- Datum: motor flange face z = 0, rearward positive; x sideways, y up.
- Shaft end: 48 k6, 110 mm long, tip at z = −116; key 14 × 9 × 90 on the x side; M16 hole in the end.
- Lip seal for 50 mm, z = −4 to 4.
- Ball bearings: bore 50 at z = 10 to 37, held both ways; bore 35 at z = 415 to 432.
- Rotor stack: bore 60, z = 80 to 370, pressed on from the rear; key 18 × 11 × 250 centred at z = 225, x side.
- Sensor hub: bore 20, z = 450 to 467, set screw at z = 462.5, x side.
- Encoder coupling: bore 10, z = 516.5 to 523.5, set screw at z = 520, y side.
- It carries the motor's torque: 204 N m peak, 1,650 rpm, with 3,000 N radial at z = −61.
- 200 a year.

Bearings, plates, hubs and coupling slide on from one end or the other, so the shaft is thickest at a 66 mm collar between front bearing and rotor and steps down both ways. The collar locates both. Circlip grooves hold the bearings and the rotor from the other side.

It is turned from pre-hardened 42CrMo4 bar, and the seats from 35 mm up are ground. The standard end sets the size. At the 47 mm circlip groove, 3,000 N × 71 mm gives 21 MPa in bending. Over the output keyway 42.5 mm remain, which sees under 14 MPa at peak torque.

The rotor seat is 60.07 mm for a press fit. Behind it the shaft drops to 44 mm, which forms the rear bearing's shoulder. The seal runs on 49.96 mm, just under the bearing journal, so the front bearing slides over it freely. At 1,650 rpm the lip rubs at 4.3 m/s, which calls for 55 HRC; the pre-hardened bar has only about 30, so the lip would wear a groove and leak. The seal track is therefore induction hardened from z = −4 to 4 before it is ground, to at least 55 HRC and 0.5 mm deep after grinding. The hardening ends 3.85 mm short of the circlip groove, so the groove's corners stay tough.

Two milled flats, 0.8 mm deep, take the set screws. The one for the sensor hub lies in line with the rotor keyway, which fixes the sensor's angle to the poles.

The part in FreeCAD (millimetres):

```python
"""Shaft."""

import math
import FreeCAD as App
import Part
from FreeCAD import Vector

PITCH = {3: 0.5, 4: 0.7, 5: 0.8, 6: 1.0, 8: 1.25, 10: 1.5, 16: 2.0}
DRILL_POINT = 140
FLANGE_T = 25.0
HOUSING_L, REAR_L = 392.0, 83.0
REAR_AT = FLANGE_T + HOUSING_L
END_AT = REAR_AT + REAR_L
STATOR_AT = 90.0
STACKS, STACK_L = 3, 90.0
STATOR_L = STACKS * STACK_L
FRONT_BEARING, FRONT_BEARING_AT = (50.0, 110.0, 27.0), 10.0  # 6310
REAR_BEARING, REAR_BEARING_AT = (35.0, 72.0, 17.0), 415.0  # 6207
FRONT_SHOULDER_AT = FRONT_BEARING_AT + FRONT_BEARING[2]
WAVE_AT = REAR_BEARING_AT + REAR_BEARING[2]
SEAL = (50.0, 68.0, 8.0)  # DIN 3760
FRONT_CLIP, REAR_CLIP, ROTOR_CLIP = (47.0, 2.0, 2.15, 5.1), (33.0, 1.5, 1.6, 3.9), (57.0, 2.0, 2.15, 5.8)
ADAPTER_L = 45.0
ENCODER_PILOT_H = 4.0
ENCODER_AT = END_AT + ADAPTER_L
COUPLING_L = 24.0
COUPLING_HUB = 7.0
COUPLING_AT = ENCODER_AT - ENCODER_PILOT_H - 0.5 - COUPLING_L
ROTOR_BORE, ROTOR_PRESS = 60.0, 0.07
PLATE_T = 10.0
ROTOR_KEY = (18.0, 11.0, 250.0)
ROTOR_KEYWAY = 7.0
ROTOR_CLIP_AT = STATOR_AT + STATOR_L + PLATE_T + 0.2
SENSOR_AT = 450.0
SENSOR_BORE = 20.0
SENSOR_SCREW = 12.5
OUTPUT_D, OUTPUT_L, TIP_AT = 48.0, 110.0, -116.0
OUTPUT_KEY, OUTPUT_KEYWAY = (14.0, 9.0, 90.0), 5.5  # on the far side
END_TAP = 36.0
JOURNAL_PRESS, SLIP, KEY_PRESS = 0.01, 0.02, 0.03
COLLAR_D, STUB_D, STUB_AT, TAIL_AT = 66.0, 10.0, 510.0, COUPLING_AT + COUPLING_HUB
FLAT, FLAT_L = 0.8, 8.0
SHAFT = [(OUTPUT_D + JOURNAL_PRESS, TIP_AT, 1.5), (OUTPUT_D + JOURNAL_PRESS, TIP_AT + OUTPUT_L - 2),
         (SEAL[0] - 0.04, TIP_AT + OUTPUT_L), (SEAL[0] - 0.04, FRONT_BEARING_AT - 1),  # induction hardened from z = -4 to 4: 55 HRC, 0.5 deep after grinding
         (FRONT_BEARING[0] + JOURNAL_PRESS, FRONT_BEARING_AT - 1), (FRONT_BEARING[0] + JOURNAL_PRESS, FRONT_SHOULDER_AT),
         (COLLAR_D, FRONT_SHOULDER_AT, 0.5), (COLLAR_D, STATOR_AT - PLATE_T, 0.5),
         (ROTOR_BORE + ROTOR_PRESS, STATOR_AT - PLATE_T), (ROTOR_BORE + ROTOR_PRESS, ROTOR_CLIP_AT + 8, 1.5),
         (44, ROTOR_CLIP_AT + 8), (44, REAR_BEARING_AT, 0.5),
         (REAR_BEARING[0] + JOURNAL_PRESS, REAR_BEARING_AT), (REAR_BEARING[0] + JOURNAL_PRESS, WAVE_AT + 5.5, 1),
         (28, WAVE_AT + 5.5), (28, SENSOR_AT, 0.5), (SENSOR_BORE - SLIP, SENSOR_AT), (SENSOR_BORE - SLIP, STUB_AT, 1),
         (STUB_D - SLIP, STUB_AT), (STUB_D - SLIP, TAIL_AT, 0.5)]
CLIP_GROOVES = [(FRONT_CLIP[0], FRONT_BEARING_AT - FRONT_CLIP[2], FRONT_CLIP[2]), (REAR_CLIP[0], WAVE_AT, REAR_CLIP[2]),
                (ROTOR_CLIP[0], ROTOR_CLIP_AT, ROTOR_CLIP[2])]
OUTPUT_KEY_AT, ROTOR_KEY_AT = TIP_AT + OUTPUT_L / 2 - 2, STATOR_AT + STATOR_L / 2


def chamfered(outline):
    """A closed outline as (diameter, z), its chamfers cut."""
    points = []
    for k, (d, z, *chamfer_size) in enumerate(outline):
        if not chamfer_size:
            points.append((d, z))
            continue
        for other in (outline[k - 1], outline[(k + 1) % len(outline)]):
            share = chamfer_size[0] / math.hypot((other[0] - d) / 2, other[1] - z)
            points.append((d + (other[0] - d) * share, z + (other[1] - z) * share))
    return points


def half_section(outside, bore=None):
    """The half section between an outside and a bore, both listed from front to rear."""
    bore = bore or [(0, outside[0][1]), (0, outside[-1][1])]
    points = [Vector(d / 2, 0, z) for d, z in chamfered(outside + bore[::-1])]
    return Part.Face(Part.makePolygon(points + points[:1]))


def ring_section(inner, outer, z, length):
    return half_section([(outer, z), (outer, z + length)], [(inner, z), (inner, z + length)])


def turned(section):
    return section.revolve(Vector(0, 0, 0), Vector(0, 0, 1), 360)


def point_depth(diameter):
    return diameter / 2 / math.tan(math.radians(DRILL_POINT / 2))


def blind_hole(diameter, depth, core, core_depth):
    """A hole down from z = 0, with the pilot drill's hole and point under it."""
    return turned(half_section([(0, -core_depth - point_depth(core)), (core, -core_depth), (core, -depth), (diameter, -depth), (diameter, 0)], [(0, 0)]))


def tap_drill_depth(size, depth):
    return depth + 2 * PITCH[size]


def tapped_hole(size, depth):
    return blind_hole(size, depth, size - PITCH[size], tap_drill_depth(size, depth))


def keyway(x, z, width, length, height):
    """A round-ended slot along z, centred at z, from x outwards."""
    r = width / 2
    low, high = z - length / 2 + r, z + length / 2 - r
    outline = Part.Wire([
        Part.LineSegment(Vector(x, r, low), Vector(x, r, high)).toShape(),
        Part.Arc(Vector(x, r, high), Vector(x, 0, high + r), Vector(x, -r, high)).toShape(),
        Part.LineSegment(Vector(x, -r, high), Vector(x, -r, low)).toShape(),
        Part.Arc(Vector(x, -r, low), Vector(x, 0, low - r), Vector(x, r, low)).toShape(),
    ])
    return Part.Face(outline).extrude(Vector(height, 0, 0))


shaft = turned(half_section(SHAFT))
for diameter, at, width in CLIP_GROOVES:
    shaft = shaft.cut(turned(ring_section(diameter, COLLAR_D, at, width)))
for diameter, at, key, depth in ((OUTPUT_D, OUTPUT_KEY_AT, OUTPUT_KEY, OUTPUT_KEYWAY), (ROTOR_BORE, ROTOR_KEY_AT, ROTOR_KEY, ROTOR_KEYWAY)):
    shaft = shaft.cut(keyway(diameter / 2 - depth, at, key[0] - KEY_PRESS, key[2], key[1]))
shaft = shaft.cut(Part.makeBox(2 * FLAT, SENSOR_BORE, FLAT_L,
                               Vector(SENSOR_BORE / 2 - FLAT, -SENSOR_BORE / 2, SENSOR_AT + SENSOR_SCREW - FLAT_L / 2)))
shaft = shaft.cut(Part.makeBox(SENSOR_BORE, 2 * FLAT, FLAT_L,
                               Vector(-SENSOR_BORE / 2, STUB_D / 2 - FLAT, TAIL_AT - FLAT_L)))
end_hole = tapped_hole(16, END_TAP)
end_hole.Placement = App.Placement(Vector(0, 0, TIP_AT), App.Rotation(Vector(1, 0, 0), 180))
shaft = shaft.cut(end_hole)

result = shaft.removeSplitter()
Part.show(result)
```
